Where a wing's top and bottom skins meet at the trailing edge there is almost no width to glue. Design a filler that joins them from inside, between the wing root and the boom. One part should fit left and right wings, 120 a year.

Distances run forward from the trailing edge, heights from the chord plane. At 1 mm the skins' inner faces, less 0.12 mm for glue, are 1.0 above and 0.8 below. At 27 mm they are 6.9 above and 2.0 below, and practically straight between. These figures change by only a few hundredths along the wing. Other linings begin at 27 mm. The clear length is 461 mm.

The skins are 0.35 mm thick, turn in at the trailing edge to meet each other, and must not be dented or pushed apart. The joint sees only light peeling loads, from -10 to 60 °C. Keep it to a few grams.

Because the space hardly changes along the wing, one constant wedge will do. It can be sawn from rigid foam sheet with a tilted blade, with no tool to pay for. The foam weighs about 3 g a strip, and it yields before it dents the skin.

The wedge is 20 mm wide and tapers from 7.3 mm high at the front to 1.7 mm at the back. That gives each skin a 20 mm glue face in place of a bare edge. It stops 1 mm short of the trailing edge, which keeps it 0.65 mm clear of the skins' turned-in rims, and 6 mm short of the other linings.

I take its section from the thinner, outboard end, so it never forces the skins apart. It is 457 mm long, which leaves 2 mm at each end for fitting. Being the same from end to end, it serves both wings.

The model, in FreeCAD:

```python
"""Root trailing strip."""

import math

import FreeCAD as App
import Part
from FreeCAD import Vector

UPPER, LOWER = 1, -1
BOND = 0.12  # epoxy line between a skin and what it covers
SEAM = 0.5  # each side of a joint that comes apart
PLY = 3
STUB = [  # the wing's blend into the fuselage: y, growth all round, reach ahead, reach aft, fall of the underside
    (45, 5, 40, 46, 110), (64, 4.4, 33, 38, 100), (83, 3.5, 23, 28, 78), (103, 2, 11, 15, 44), (123.5, 0, 0, 0, 0)]
ROOT_Y, JOINT_Y = 124, 991
PLANFORM = {  # at a station: y, leading edge, trailing edge; then the sweep of both, mm a mm
    "wing": (ROOT_Y, 544, 997, 0.045, -0.082),
}
AEROFOIL = {  # each face is sqrt(t) (1 - t) (a + b (1 - t) ^ n) of the chord: a, b, n
    ("wing", UPPER): (0.24, 0.01, 1), ("wing", LOWER): (0.05, 0.09, 4),
}
SKIN, INNER_SKIN = 0.3, 0.35  # wall of the outer panels, tail and control surfaces; of the inner panels
TRAILING_STRIP = 21
EDGE = 1.2  # half the trailing edge
BOOM_Y = 637
TROUGH = 98


def chord_ends(kind, y):
    y0, lead, trail, lead_sweep, trail_sweep = PLANFORM[kind]
    return lead + lead_sweep * (y - y0), trail + trail_sweep * (y - y0)


def ordinate(kind, face, t, chord, edge=EDGE):
    a, b, n = AEROFOIL[kind, face]
    return face * (chord * math.sqrt(t) * (1 - t) * (a + b * (1 - t) ** n) + t * edge)


def skin_z(kind, face, x, y):
    lead, trail = chord_ends(kind, y)
    return ordinate(kind, face, (x - lead) / (trail - lead), trail - lead)


STUB_Y = STUB[-1][0]


def skin_wall(name):
    return INNER_SKIN if name == "inner" else SKIN


LINED = {  # the length of each panel between its end ribs or fittings
    "inner": (STUB_Y + PLY + SEAM, JOINT_Y - PLY - SEAM),
}
LINERS = {  # skin, face, from, to
    "root bottom liner": ("inner", LOWER, LINED["inner"][0], BOOM_Y - TROUGH / 2),
}
TRAILING_STRIPS = {  # skin, from, to
    "Root trailing strip": ("inner", *LINERS["root bottom liner"][2:]),
}


def trailing_section(key):
    name, _, y = TRAILING_STRIPS[key]
    trail, wall = chord_ends("wing", y)[1], skin_wall(name) + BOND
    return [(-ahead, skin_z("wing", face, trail - ahead, y) - face * wall) for face, ahead in ((LOWER, 1), (UPPER, 1), (UPPER, TRAILING_STRIP), (LOWER, TRAILING_STRIP))]


def trailing_length(key):
    _, y0, y1 = TRAILING_STRIPS[key]
    return round(y1 - y0) - 4


key = "Root trailing strip"

length = trailing_length(key)
points = [Vector(x, -length / 2, z) for x, z in trailing_section(key)]
profile = Part.Face(Part.makePolygon(points + points[:1]))
strip = profile.extrude(Vector(0, length, 0))

result = strip
Part.show(result)
```
